Please design the piece that closes the rear of a servo motor's frame, holds the rear bearing and carries the encoder. Datum: the frame's rear face, plus rearward, mm.

- Frame: 60 square with relieved corners, bore 55. Four M3 screws at (26, 16) and quarter turns; heads 5 × 2.5, sunk below 4.5. Spring pin, 2 mm, at (11.5, 27.5).
- Bearing: 26 outside, −2.5 to 5.5, sliding, with a spring washer behind it in 1.5. Shaft 10.
- Encoder: seat at 7, centred on 32 up to 9; M2.5 screws at radius 21.5, at 60°, 180° and 300°.
- Cover: gasket face at 4.5, centred on 55 up to 7; four M3 screws at (16, 26) and quarter turns.
- Lead side, −x: earth lug, M3, at y 5.2, z −5.1, 24 from the axis; cap screw, M2, at y −8, z 2.25, 29.8 from the axis. The frame's window there, 16.8 across and 6.4 along the motor, centred at y 0, z −5.1, admits the earth screw and, on its −y side, three 1.5 mm power cores.
- Winding resin ends at −8.5.

Loads: 95 N radial, 93 N spring. It must conduct to earth. 30,000 a year.

One piece must line up frame, bearing, encoder and cover, so their diameters belong on one casting. It is die cast in A380, turned on both sides, then milled and drilled. It stays unpainted, so the earth lug meets bare metal.

- A 2 mm spigot of 54.97 mm enters the frame.
- The bearing seat is 26.01 mm, so the outer ring can slide under the 93 N spring. Its boss is about 3 mm thick, ample for 95 N.
- A cored trough between boss and rim leaves a 3 mm web. Six ribs, 5 mm wide, stiffen it.
- At the rear, a 54.9 mm deck centres the cover and a 31.97 mm register centres the encoder.
- The frame screws' heads sit 2.7 mm deep, below the gasket face.
- A post, 6.6 mm wide, reaches forward to −8 mm to carry the earth screw. A pocket from the deck cores its foot, which would otherwise be a thick lump.

CAD program (build123d, mm):

```python
"""Rear bracket. z runs rearward from the motor's front mounting face, so the frame's rear face, the brief's datum, is at z = 86.5."""

from math import cos, radians, sin, tan
from build123d import *

SQUARE = 60
LOBE_HALF = 20  # half the width of a flat, up to the corner reliefs
RELIEF_R = 5
LOBE_R = 2.5
CORNER_HOLE = (16, 26)  # a hole in each corner of a flat: four tie screws, four cover screws
LEAD_IN = 0.5
SPIGOT_PLAY = 0.03
FRAME_PIN = (11.5, 27.5)
SPRING_PIN_D = 2
FRAME_REAR = 86.5
BRACKET_REAR = 91
PITCH = {2: 0.4, 2.5: 0.45, 3: 0.5}
CLEAR = {2: 2.4, 2.5: 2.9, 3: 3.4}
DRILL_POINT = 140
CAST_DRAFT = 2
CORE_DRAFT = 3.5
REAR_BEARING = (10, 26, 8, 15.1, 4.8)
REAR_BEARING_Z = 84
SEAT_PLAY = 0.01  # H7
WAVE_GAP = 1.5
FRAME_BORE = 55
WINDOW_Z, WINDOW_L, WINDOW_W = 81.4, 16.8, 6.4  # for the power cores and the earth screw, under their cap
POWER_PAD = 29.8
BRACKET_SPIGOT = 2
BRACKET_DECK = 93.5  # top of the raised disc that centres the cover and carries the encoder
DECK_D = 55
BRACKET_WEB = 90.5
TROUGH_R = (16, 25.3)
RIB_W, RIB_TOP = 5, 87.5
BOSS_FRONT = 83
REGISTER_D, REGISTER_TOP = 32, 95.5
SHAFT_HOLE = 11
EARTH_POST_X, EARTH_POST_W, EARTH_POST_END = (15.5, 24.7), 6.6, 78.5  # stands behind the frame's window, through which the lug is screwed on
EARTH_POCKET_D = 3.8  # cores the foot of the post from the deck
EARTH_FACE = 24
EARTH_Y = (WINDOW_L - WINDOW_W) / 2
TIE_SEAT, TIE_COUNTERBORE = 88.3, 5.3
GLUE_GAP = 0.1
CARRIER_SCREW_R = 21.5
POWER_CAP_Z = 70
POWER_CAP_SCREWS = ((4.1, 8), (18.75, -8))


def polar(r, angle):
    return r * cos(radians(angle)), r * sin(radians(angle))


def quartered(x, y):
    return [(x, y), (-y, x), (-x, -y), (y, -x)]


COVER_SCREWS = quartered(*CORNER_HOLE)
TIE_SCREWS = quartered(*CORNER_HOLE[::-1])
CARRIER_ANGLES = (60, 180, 300)
CARRIER_SCREWS = [polar(CARRIER_SCREW_R, a) for a in CARRIER_ANGLES]
POWER_CAP_TAPS = [(y, POWER_CAP_Z + x) for x, y in POWER_CAP_SCREWS]
EARTH_TAP = (3, 5.6, 6.6)
CAP_TAP = (2, 4.2, 5)


def level(z):
    return Plane.XY.offset(z)


def lead_side(x, y, z):
    """A plane on the side of the leads, facing outward, with its x along the motor."""
    return Plane((-x, y, z), x_dir=(0, 0, 1), z_dir=(-1, 0, 0))


def half_section(*points):
    """Radius and z of each corner, for a revolve about z. A third number rounds that corner."""
    with BuildSketch(Plane.XZ) as section:
        Polygon(*[point[:2] for point in points], align=None)
        for r, z, rounding in [point for point in points if len(point) == 3]:
            fillet(section.vertices().sort_by_distance((r, z, 0))[0], rounding)
    return section.sketch


def body_outline(z):
    """The square with its four corner reliefs, which leave room for the mounting screws."""
    relief = 2 * (SQUARE / 2 - LOBE_HALF)
    with BuildSketch(level(z)) as outline:
        Rectangle(SQUARE, SQUARE)
        with GridLocations(SQUARE, SQUARE, 2, 2):
            RectangleRounded(relief, relief, RELIEF_R, mode=Mode.SUBTRACT)
        fillet([v for v in outline.vertices() if max(abs(v.X), abs(v.Y)) > SQUARE / 2 - 0.01], LOBE_R)
    return outline.sketch


def blind_hole(d, depth, drill, drilled):
    """A hole that goes down from z = 0, is tapped or reamed to d over depth, and ends in the drill's point."""
    step = [(d / 2, -depth), (drill / 2, -depth)] if d > drill else []
    point = drill / 2 / tan(radians(DRILL_POINT / 2))
    with BuildPart() as hole:
        revolve(half_section((0, 0), (d / 2, 0), *step, (drill / 2, -drilled), (0, -drilled - point)), Axis.Z)
    return hole.part


def tapped_hole(d, thread, drilled):
    return blind_hole(d, thread, d - PITCH[d], drilled)


def drafted(sketch, amount, draft):
    """The sketch drawn along z by amount, narrowing as it goes."""
    with BuildPart() as prism:
        for face in sketch.faces():
            face = face if face.normal_at().Z * amount > 0 else -face
            extrude(face, amount=abs(amount), taper=draft)
    return prism.part


BRACKET_NOSE = FRAME_REAR - BRACKET_SPIGOT
WAVE_FLOOR = REAR_BEARING_Z + REAR_BEARING[2] + WAVE_GAP


def bracket_trough():
    """The cored ring between bearing boss and rim, less six ribs, the foot of the earth post and a pad for the cap's screw."""
    inner, outer = TROUGH_R
    lean = (BRACKET_WEB - BOSS_FRONT) * tan(radians(CORE_DRAFT))
    with BuildSketch(level(BRACKET_WEB)) as ribs:
        with PolarLocations((inner + outer) / 2, 6):
            Rectangle(outer - inner + 4, RIB_W)
    with BuildSketch(level(BRACKET_WEB)) as pad:
        with Locations((-outer, POWER_CAP_TAPS[1][0])):
            RectangleRounded(6, RIB_W, 1.5)
    with BuildSketch(level(BRACKET_NOSE)) as foot:
        with Locations((-(inner + outer) / 2, EARTH_Y)):
            Rectangle(outer - inner + 6, EARTH_POST_W)
    with BuildPart() as trough:
        revolve(half_section((inner, BOSS_FRONT), (outer, BOSS_FRONT), (outer - lean, BRACKET_WEB), (inner + lean, BRACKET_WEB)), Axis.Z)
        fillet(trough.edges().filter_by(GeomType.CIRCLE).group_by(Axis.Z)[-1], 1)
        add(drafted(ribs.sketch, RIB_TOP - BRACKET_WEB, CORE_DRAFT), mode=Mode.SUBTRACT)
        add(drafted(pad.sketch, FRAME_REAR - BRACKET_WEB, CORE_DRAFT), mode=Mode.SUBTRACT)
        add(drafted(foot.sketch, BRACKET_WEB - BRACKET_NOSE, -CORE_DRAFT), mode=Mode.SUBTRACT)
    return trough.part


def earth_post():
    with BuildSketch(level(BRACKET_NOSE)) as plan:
        with Locations((-sum(EARTH_POST_X) / 2, EARTH_Y)):
            RectangleRounded(EARTH_POST_X[1] - EARTH_POST_X[0], EARTH_POST_W, 0.8)
    return drafted(plan.sketch, EARTH_POST_END - BRACKET_NOSE, CAST_DRAFT)


def earth_post_pocket():
    with BuildSketch(level(REGISTER_TOP)) as plan:
        with Locations((-sum(TROUGH_R) / 2, EARTH_Y)):
            Circle(EARTH_POCKET_D / 2)
    return drafted(plan.sketch, RIB_TOP - REGISTER_TOP, CORE_DRAFT)


spigot, deck, register = (FRAME_BORE - SPIGOT_PLAY) / 2, (DECK_D - GLUE_GAP) / 2, (REGISTER_D - SPIGOT_PLAY) / 2
seat, nose, boss = (REAR_BEARING[1] + SEAT_PLAY) / 2, BRACKET_NOSE, sum(TROUGH_R) / 2
earth_tap, cap_tap = tapped_hole(*EARTH_TAP), tapped_hole(*CAP_TAP)
with BuildPart() as bracket:
    add(drafted(body_outline(BRACKET_REAR), FRAME_REAR - BRACKET_REAR, CAST_DRAFT))
    revolve(half_section((0, BOSS_FRONT), (boss, BOSS_FRONT), (boss, nose), (spigot - LEAD_IN, nose), (spigot, nose + LEAD_IN), (spigot, BRACKET_REAR), (deck, BRACKET_REAR),
                         (deck, BRACKET_DECK - LEAD_IN), (deck - LEAD_IN, BRACKET_DECK), (register, BRACKET_DECK), (register, REGISTER_TOP - LEAD_IN),
                         (register - LEAD_IN, REGISTER_TOP), (0, REGISTER_TOP)), Axis.Z)
    add(bracket_trough(), mode=Mode.SUBTRACT)
    add(earth_post())
    add(earth_post_pocket(), mode=Mode.SUBTRACT)
    for face, end in ((POWER_PAD, BRACKET_REAR), (EARTH_FACE, nose)):
        with Locations((-face, 0, end)):
            Box(SQUARE / 4, SQUARE, SQUARE / 4, align=(Align.MAX, Align.CENTER, Align.MAX), mode=Mode.SUBTRACT)
    revolve(half_section((0, BOSS_FRONT), (seat + LEAD_IN, BOSS_FRONT), (seat, BOSS_FRONT + LEAD_IN), (seat, WAVE_FLOOR), (SHAFT_HOLE / 2, WAVE_FLOOR),
                         (SHAFT_HOLE / 2, REGISTER_TOP), (0, REGISTER_TOP)), Axis.Z, mode=Mode.SUBTRACT)
    with Locations(*[(x, y, BRACKET_REAR) for x, y in TIE_SCREWS]):
        CounterBoreHole(CLEAR[3] / 2, TIE_COUNTERBORE / 2, BRACKET_REAR - TIE_SEAT)
    with Locations(*[(x, y, BRACKET_REAR) for x, y in COVER_SCREWS]):
        Hole(3 / 2)
    with Locations((*FRAME_PIN, BRACKET_REAR)):
        Hole(SPRING_PIN_D / 2)
    with Locations(*[(x, y, BRACKET_DECK) for x, y in CARRIER_SCREWS]):
        Hole(2.5 / 2)
    with Locations(lead_side(EARTH_FACE, EARTH_Y, WINDOW_Z)):
        add(earth_tap, mode=Mode.SUBTRACT)
    with Locations(lead_side(POWER_PAD, *POWER_CAP_TAPS[1])):
        add(cap_tap, mode=Mode.SUBTRACT)

result = bracket.part
```
